A desktop robot arm and its control box ride on this plate. Positions are from the arm's axis, x forwards, y to the far side.

- Arm: eight M3 screws on a 150 mm circle, 15° to each side of both axes. Its base lies flat on the plate.
- Box: M3 screws at x -122, y ±24, and x -62, y ±9.5.
- Carriage below, 88 x 83 mm, with M5 threads at x ±35, y ±31.25.
- Cable chain end below: M3 screws at x -7.5, y 82.5 and 91.5.
- Switch housing below: an M3 screw at x 8, y -80, and a locating peg, 3 in diameter and 2 high, at x -10, y -45.
- Load: 50 N and a tilting moment of 2 N m from the arm.
- Students handle it. 400 a year.

All the neighbours meet one flat face or the other, so a flat plate does the job: 6061, laser cut, then drilled, tapped, countersunk and chamfered on the mill, and anodised.

The thickness is 5 mm. The arm covers the carriage screws, so these are countersunk M5, whose seats go 2.85 mm deep; a 3 mm plate would have almost nothing left under them. It also gives every M3 screw nearly 5 mm of thread.

A 166 mm disc carries the arm's screw circle with 8 mm of edge. Two ears, 32 wide, reach out to 99 mm for the chain and the switch housing. A tail 108 wide runs back to 163.5 mm under the box, and also has four 9 mm holes. Outer corners are rounded to 3 mm for the hands. Sharp top and bottom edges could cut a student's fingers, so all round the outline and at the 9 mm holes they are broken by 0.5 mm before the plate is anodised.

At the arm's screws about 39 N acts 31 mm outside the carriage. Over 60 mm of width that is about 5 MPa. The peg's hole is blind, so the top stays closed there.

CAD program (build123d, mm):

```python
"""Arm plate."""

import math
from build123d import *

PLATE_T = 5
DISC_D = 166
PLATE_R = 3
PLATE_EDGE = 0.5  # chamfer, for the hands
EAR_W, EAR_Y = 32, 99
TAIL_W, TAIL_X = 108, -163.5
TAIL_HOLE_D, TAIL_HOLE_X, TAIL_HOLE_Y = 9, (-155.5, -87.5), 46
ARM_PCD, ARM_ANGLE = 150, 15
BOX_HOLES = [(x, side * y) for x, y in ((-122, 24), (-62, 9.5)) for side in (-1, 1)]
STUD_X, STUD_Y = 35, 31.25
HOUSING_SCREW = (8, -80)
HOUSING_PEG = (-10, -45)
PEG_HOLE_D = 3.3
PEG_HOLE_DEEP = 2.5
CHAIN_Y, CHAIN_PIN_X = 87, -12.5  # y of the cable chain's middle, and x of its last pin, which lies 5 mm behind the chain's screws
MOVING_END_HOLE = -5
END_HOLE_Y = 4.5
CLEAR = {3: 3.4, 4: 4.5, 5: 5.5}
SUNK_HEAD = {3: 6.72, 5: 11.2}
SIDES = (-1, 1)


def turned(*outline):
    """The half section (radius, z) of a round piece."""
    with BuildSketch(Plane.XZ) as shape:
        with BuildLine():
            Polyline(*outline, close=True)
        make_face()
    return shape.sketch


def drilled(d, depth):
    """A blind hole below z = 0 that ends in the drill's point."""
    with BuildPart() as hole:
        revolve(turned((0, 0), (d / 2, 0), (d / 2, -depth), (0, -depth - 0.3 * d)), Axis.Z)
    return hole.part


def facing(point, way):
    """A place whose z axis points along way."""
    return Plane(point, z_dir=way).location


PLATE_BOLTS = [(a * STUD_X, b * STUD_Y) for b in SIDES for a in SIDES]
ARM_HOLES = [(ARM_PCD / 2 * math.cos(math.radians(a)), ARM_PCD / 2 * math.sin(math.radians(a))) for k in range(4) for a in (90 * k - ARM_ANGLE, 90 * k + ARM_ANGLE)]
CHAIN_HOLES = [(CHAIN_PIN_X - MOVING_END_HOLE, CHAIN_Y + s * END_HOLE_Y) for s in SIDES]
PLATE_M3 = ARM_HOLES + CHAIN_HOLES + [HOUSING_SCREW] + BOX_HOLES


def plate_outline():
    with BuildSketch() as outline:
        Circle(DISC_D / 2)
        Rectangle(EAR_W, 2 * EAR_Y)
        Rectangle(-TAIL_X, TAIL_W, align=(Align.MAX, Align.CENTER))
        fillet(outline.vertices().filter_by(lambda v: abs(v.Y) > 1), PLATE_R)
    return outline.sketch


with BuildPart() as plate:
    extrude(plate_outline(), PLATE_T)
    with Locations(*[(x, s * TAIL_HOLE_Y) for x in TAIL_HOLE_X for s in SIDES]):
        Hole(TAIL_HOLE_D / 2)
    chamfer(plate.edges().group_by(Axis.Z)[0] + plate.edges().group_by(Axis.Z)[-1], PLATE_EDGE)  # the outline and the tail's holes, on both faces
    with Locations(*[(x, y, PLATE_T) for x, y in PLATE_BOLTS]):
        CounterSinkHole(CLEAR[5] / 2, SUNK_HEAD[5] / 2, PLATE_T, 90)
    with Locations(*[(x, y, PLATE_T) for x, y in PLATE_M3]):
        CounterSinkHole(3 / 2, 3 / 2 + 0.3, PLATE_T, 90)
    with Locations(facing((*HOUSING_PEG, 0), (0, 0, -1))):
        add(drilled(PEG_HOLE_D, PEG_HOLE_DEEP), mode=Mode.SUBTRACT)

result = plate.part
```
